A disposable disc in an infusion line needs a flexible cover that passes line pressure to a pump's force sensor and keeps the drug in. We need 2,000,000 a year. Heights are from the flat land on the rigid PVC body that carries the cover.

1. The land is flat out to 21.4 mm diameter. It has a bead 19 mm across, 0.6 wide and about 0.17 high.
2. Inside it stands a round face, 0.8 high and 17.2 across at its foot, with flanks leaning in 30°, a 0.9 edge radius and a 0.5 foot radius. A groove 1.6 wide is cut in it.
3. The sensor is flat, 15 mm across, at 1.3 ±0.1.
4. A 4 kPa rise must add at least 0.5 N at the sensor.
5. It holds 200 kPa against the sensor, and 50 kPa without it.
6. The rim seals all round. The drug may touch neither glue nor DEHP.
7. It must not stick to the sensor.

Pressure has to reach the sensor with little lost in the cover, which calls for a thin, soft sheet. Soft PVC film, free of DEHP, also welds straight to the PVC body. It is 0.25 mm thick throughout and pressure formed into a hollow tool, which suits so shallow a draw.

The inside follows the body's face with a 0.05 mm gap, so the film lies slack yet centres itself within 0.06 mm. Its crown is flat over 15.2 mm and covers the sensor: 0.004 × 177 = 0.7 N. The top lies at 1.1 mm, clear of the sensor at rest.

The rim rises over the bead and ends at 21.2 mm, just inside the flat land.

Dimples 0.08 mm deep, 0.6 mm apart, cover the outer side of the crown. They soften it and prevent sticking. They leave 0.17 mm of film. At 200 kPa a free shoulder bulging to 1.5 mm radius sees 0.2 × 1.5 / 0.17 = 1.8 MPa, against about 15. Two more rows of dimples run round the rim.

The part in CadQuery (millimetres):

```python
"""Membrane."""

from math import atan2, copysign, cos, hypot, radians, sin, tan
import cadquery as cq

FACE_D = 17.2
FACE_H = 0.8
FACE_FLANK = 30
FACE_EDGE_R = 0.9
TROUGH_R = 0.5
BEAD_D = 19
BEAD_W = 0.6
BEAD_H = 0.2
BEAD_TIP_R = 0.15
FILM_T = 0.25
FILM_D = 21.2
FILM_GAP = 0.05  # the film lies slack on the face, which centres it
BEAD_FOOT_R = 0.3
DIMPLE_PITCH = 0.6
DIMPLE_FIELD_D = 17.2
DIMPLE_R = 0.3
DIMPLE_DEPTH = 0.08
RIM_ROWS_D = (20.2, 21)
RIM_ROW_DIMPLES = 108


def slope(angle):
    return tan(radians(angle))


FLAT_R = FACE_D / 2 - FACE_H * slope(FACE_FLANK) - FACE_EDGE_R * slope(45 - FACE_FLANK / 2)
BEAD = [((BEAD_D - BEAD_W) / 2, 0), (BEAD_D / 2, BEAD_H), ((BEAD_D + BEAD_W) / 2, 0)]


def dimple_centres():
    """Staggered rows over the crown, which wrap round its shoulder."""
    shoulder_r = FACE_EDGE_R + FILM_GAP + FILM_T
    reach = shoulder_r + DIMPLE_R - DIMPLE_DEPTH
    rows = range(-round(DIMPLE_FIELD_D / DIMPLE_PITCH), round(DIMPLE_FIELD_D / DIMPLE_PITCH))
    for x, y in (((i + j / 2) * DIMPLE_PITCH, j * DIMPLE_PITCH * sin(radians(60))) for i in rows for j in rows):
        r, way = hypot(x, y), atan2(y, x)
        if r < DIMPLE_FIELD_D / 2:
            wrap = max(r - FLAT_R, 0) / shoulder_r
            r = min(r, FLAT_R) + reach * sin(wrap)
            yield r * cos(way), r * sin(way), FACE_H - FACE_EDGE_R + reach * cos(wrap)


def bends(points, radii, lift):
    """Start, middle and end of the arc at each corner of a path, lifted off it to the left."""
    arcs = []
    for (x0, y0), (x, y), (x1, y1), r in zip(points, points[1:], points[2:], radii):
        way_in, way_out = atan2(y - y0, x - x0), atan2(y1 - y, x1 - x)
        middle = (way_in + way_out) / 2
        side = copysign(1, way_out - way_in)
        to_centre = side * r / cos((way_out - way_in) / 2)
        cx, cy = x - to_centre * sin(middle), y + to_centre * cos(middle)
        reach = lift - side * r
        arcs.append([(cx - reach * sin(way), cy + reach * cos(way)) for way in (way_in, middle, way_out)])
    return arcs


rise = FACE_H + FILM_GAP
foot = FACE_D / 2 + FILM_GAP / cos(radians(FACE_FLANK))

# Crown, shoulder, trough and a rim that follows the body's bead, all of one thickness
path = [(0, rise), (foot - rise * slope(FACE_FLANK), rise), (foot, 0), *BEAD, (FILM_D / 2, 0)]
radii = (FACE_EDGE_R + FILM_GAP, TROUGH_R, BEAD_FOOT_R, BEAD_TIP_R, BEAD_FOOT_R)
profile = cq.Workplane("XZ").moveTo(0, rise)
for start, middle, end in bends(path, radii, 0):
    profile = profile.lineTo(*start).threePointArc(middle, end)
profile = profile.lineTo(FILM_D / 2, 0).lineTo(FILM_D / 2, FILM_T)
for start, middle, end in reversed(bends(path, radii, FILM_T)):
    profile = profile.lineTo(*end).threePointArc(middle, start)
membrane = profile.lineTo(0, rise + FILM_T).close().revolve(360, (0, 0, 0), (0, 1, 0))

# Embossed dimples on the crown and on the rim outside the bead
membrane = membrane.cut(
    cq.Workplane("XY")
    .pushPoints(list(dimple_centres()))
    .sphere(DIMPLE_R, direct=cq.Vector(1, 0, 0), combine=False)
)
for row, d in enumerate(RIM_ROWS_D):
    membrane = membrane.cut(
        cq.Workplane("XY", origin=(0, 0, FILM_T + DIMPLE_R - DIMPLE_DEPTH))
        .polarArray(d / 2, row * 180 / RIM_ROW_DIMPLES, 360, RIM_ROW_DIMPLES)
        .sphere(DIMPLE_R, direct=cq.Vector(1, 0, 0), combine=False)
    )

result = membrane
```
